An arm trainer's head sits on a mast that slides for height. This is the moving upper member.

- Datum: the centre of its top, measured down along the mast, which leans toward the user at 52° above horizontal.
- Top: carries a 110 mm steel disc, whose plane is turned 33° from square to the mast, back to 5° from level.
- Fixed member inside: flat oval tube, 30 x 50 mm with 14 mm corners. Its end lies 30 mm below the datum at the lowest setting and 130 mm at the highest. A plastic liner of about 1.2 mm runs between them.
- Clamping knob: M10, in a pad with a 15.8 mm spigot, 223 mm down on the user's side.
- Stop screw: M6 weld nut with an 8 mm pilot, 185 mm down on the right side.
- Load: 250 N down on one grip, 410 mm toward the user from the top and 170 mm to either side, and a head of about 10 kg with its cranks and grips.
- Room: 300 mm long at most.
- 800 a year.

The member inside gives the shape: an oval tube of 36 x 56 mm with a 1.5 mm wall leaves 1.5 mm all round for liner and play. It also keeps the head from twisting without a key.

The moment is greatest at the inner tube's end in the highest setting, where the 250 N has a lever of about 490 mm: 123 N m. The section has about 2,400 mm³, so 51 MPa. The grip's 170 mm to the side add 33 N m of sideways bending, which makes it 56 MPa, and 26 N m of twist, which is only 5 MPa of shear. The head's weight adds about a fifth. S355 leaves ample reserve in so thin a wall.

Sawn tube suits this, with one end cut square and the other at 33° to take the disc. It is 245 mm long on its axis, so 115 mm still overlap at full height. A 16 mm hole near the lower end takes the pad's spigot, and a hole in the right side the weld nut's pilot. Both fittings bring the thread depth that the wall lacks.

The part in OpenSCAD (millimetres):

```openscad
// Upper mast. z runs up along it, from 385 below the datum at the centre of its top; x points to the user's side, y to the right.

$fn = 96;

WELD_NUT_HOLE = 8;  // DIN 929, M6: hole in the sheet
LEAN = 52;
OUTER_MAST = [36, 56, 17, 1.5];  // depth, width, corner, wall
OUTER_START = 140;
MAST_TOP = 385;
MAST_KNOB = 162;
MAST_STOP = 200;
PAD_SPIGOT = 16;
HEAD_TILT = 5;

MAST_MITRE = 90 - LEAN - HEAD_TILT;
eps = 0.01;

// A place on a cylinder about z, with its own z pointing outward.
module radial(angle, radius, height) {
    rotate([0, 0, angle])
        translate([radius, 0, height])
            rotate([0, 90, 0])
                children();
}

module drill(d, depth) {
    translate([0, 0, -depth])
        cylinder(d = d, h = depth + eps);
}

module rounded_rectangle(depth, width, corner) {
    offset(r = corner)
        square([depth - 2 * corner, width - 2 * corner], center = true);
}

module oval(depth, width, corner, wall) {
    difference() {
        rounded_rectangle(depth, width, corner);
        rounded_rectangle(depth - 2 * wall, width - 2 * wall, corner - wall);
    }
}

module above_mitre() {
    size = 2 * OUTER_MAST[1];
    translate([0, 0, MAST_TOP])
        rotate([0, -MAST_MITRE, 0])
            translate([-size / 2, -size / 2, 0])
                cube(size);
}

module mast() {
    difference() {
        translate([0, 0, OUTER_START])
            linear_extrude(height = MAST_TOP - OUTER_START + OUTER_MAST[0])
                oval(OUTER_MAST[0], OUTER_MAST[1], OUTER_MAST[2], OUTER_MAST[3]);
        above_mitre();
        radial(0, OUTER_MAST[0] / 2, MAST_KNOB)
            drill(PAD_SPIGOT, 5);
        radial(90, OUTER_MAST[1] / 2, MAST_STOP)  // for the stop screw's nut
            drill(WELD_NUT_HOLE, 5);
    }
}

mast();
```
